In a 400 V distribution board, seven brass terminal blocks join the installer's feeds to the factory's wires. This part holds and insulates them. Sizes in mm: x and y from the row's middle, z from the enclosure's floor.

- Five phase blocks, 8 wide, at x 0, ±10 and ±20; an earth and a neutral block, 22 wide, at x ±37. All are 25 long in y and lie from z 2.3 to 14.3.
- Feeds with collared ferrules enter from above, up to 6 mm² on the phase blocks and up to 10 mm² on the earth and neutral blocks; 6 mm² wires from below. Their axes are at z 6.3.
- M4 x 10 grub screws enter the blocks from the front, at y 6 for feeds and y -6 for wires (x ±30, ±37 and ±44 on the wide blocks). Tight, they end at z 16.8.
- Two bosses at (±46, 20), z 14.9, take 3.5 screws.
- The enclosure is 112 wide inside.
- Surface path between phases: at least 6.3.
- 32 A a phase; air at 60 °C.
- 20,000 a year.

Seven live or earthed blocks need separate rooms, open to wires on two sides and to a screwdriver in front. I mould them as one row of cells in flame-retardant PA6, which insulates and stands the warmth of the terminals.

The blocks slide in from below. Their screws then stand in round holes through the roof and keep the blocks from sliding out, so no second part has to close the cells. Chimneys carry these holes 3 mm above the 2 mm roof, and a tightened screw lies 3.1 mm below their rims.

At a pitch of 10, the wall between two phase cells is 1.1 mm at the mouth. That alone would be too short a surface path, so the brass stops 4 mm inside: 4 + 1.1 + 4 = 9.1 mm against the 6.3 asked.

A wall of 2.5 mm closes the upper ends, with holes of 7.4 and 9 mm for the feeds' collars. The body is 101 wide and stands on the enclosure's floor. Two ears take its screws.

The model, in CadQuery:

```python
"""Terminal carrier. The blocks slide into its cells from below; their screws stand in the chimneys and keep them there. z = 0 is the roof's underside."""

import cadquery as cq

DRAFT = 0.6
BACK = -90
WALL, BASE_WALL = 2.5, 3
FLOOR = BACK + BASE_WALL
BLOCK_W, BLOCK_L, BLOCK_H, BORE_Z = 8, 25, 12, 4  # two DIN 46228 ferrules of 12 lie end to end
CLAMP_Y = 6
PHASE_PITCH, BAR_X, BAR_WAYS, WAY_PITCH = 10, 37, 3, 7
PHASES = [k * PHASE_PITCH for k in range(-2, 3)]
WAYS = sorted(PHASES + [s * BAR_X + k * WAY_PITCH for s in (-1, 1) for k in (-1, 0, 1)])
ROW_SCREWS = [(x, -CLAMP_Y) for x in WAYS] + [(x, CLAMP_Y) for x in (-BAR_X, *PHASES, BAR_X)]
ROW_EARS, ROOF, CELL_PLAY, CELL_MOUTH, CHIMNEY = [(s * 46, 20) for s in (-1, 1)], 2, 0.3, 4, 5
BLOCK_Z = FLOOR + ROOF + CELL_PLAY
ROW_TOP, WIRE_Z = BLOCK_Z + BLOCK_H + 2 * CELL_PLAY, BLOCK_Z + BORE_Z
CLEARANCE = 3.9


def level(x, y, z0, z1):
    """A workplane at z0 that faces z1."""
    return cq.Workplane(cq.Plane((x, y, z0), (1, 0, 0), (0, 0, z1 - z0)))


def slab(w, h, r, z0, z1, at=(0, 0), draft=DRAFT):
    """A rounded rectangle on z0, extruded to z1 and narrowing by the draft."""
    outline = cq.Sketch().rect(w, h).vertices().fillet(r)
    return level(*at, z0, z1).placeSketch(outline).extrude(abs(z1 - z0), taper=draft)


def post(d, z0, z1, at=(0, 0), draft=DRAFT):
    """A round boss or cored hole, d across on z0 and narrowing toward z1."""
    return level(*at, z0, z1).circle(d / 2).extrude(abs(z1 - z0), taper=draft)


def block_width(ways):
    return BLOCK_W + (ways - 1) * WAY_PITCH


w, low, high = 2 * BAR_X + block_width(BAR_WAYS) + 5, -BLOCK_L / 2 - CELL_MOUTH, BLOCK_L / 2 + CELL_PLAY + WALL
middle = (0, (low + high) / 2)

carrier = slab(w, high - low, 1.5, 0, ROOF, middle, 0)
for x, y in ROW_EARS:
    carrier = carrier.union(slab(9, 15, 4, 0, ROOF, (x, y - 3), 0))
carrier = carrier.union(slab(w, high - low, 1.5, 0, FLOOR - ROW_TOP, middle))
for screw in ROW_SCREWS:
    carrier = carrier.union(post(7.6, ROOF, CHIMNEY, screw))

# The blocks' rooms in their carrier, with entries for the collars of the feeds' ferrules.
cell_h, end = BLOCK_H + 3 * CELL_PLAY, BLOCK_L / 2 + CELL_PLAY
for places, ways, collar in ((PHASES, 1, 7.4), ((-BAR_X, BAR_X), BAR_WAYS, 9)):
    rooms = (
        cq.Workplane("ZX", origin=(0, low, 0))
        .pushPoints([(-cell_h / 2, x) for x in places])
        .rect(cell_h, block_width(ways) + 3 * CELL_PLAY)
        .extrude(end - low, taper=DRAFT)
    )
    entries = (
        cq.Workplane("XZ", origin=(0, high, 0))
        .pushPoints([(x, WIRE_Z - ROW_TOP) for x in places])
        .circle(collar / 2)
        .extrude(WALL, taper=DRAFT)
    )
    carrier = carrier.cut(rooms).cut(entries)

for screw in ROW_SCREWS:
    carrier = carrier.cut(post(4.6, CHIMNEY, -1, screw))
for ear in ROW_EARS:
    carrier = carrier.cut(post(CLEARANCE, ROOF, 0, ear))

result = carrier
```
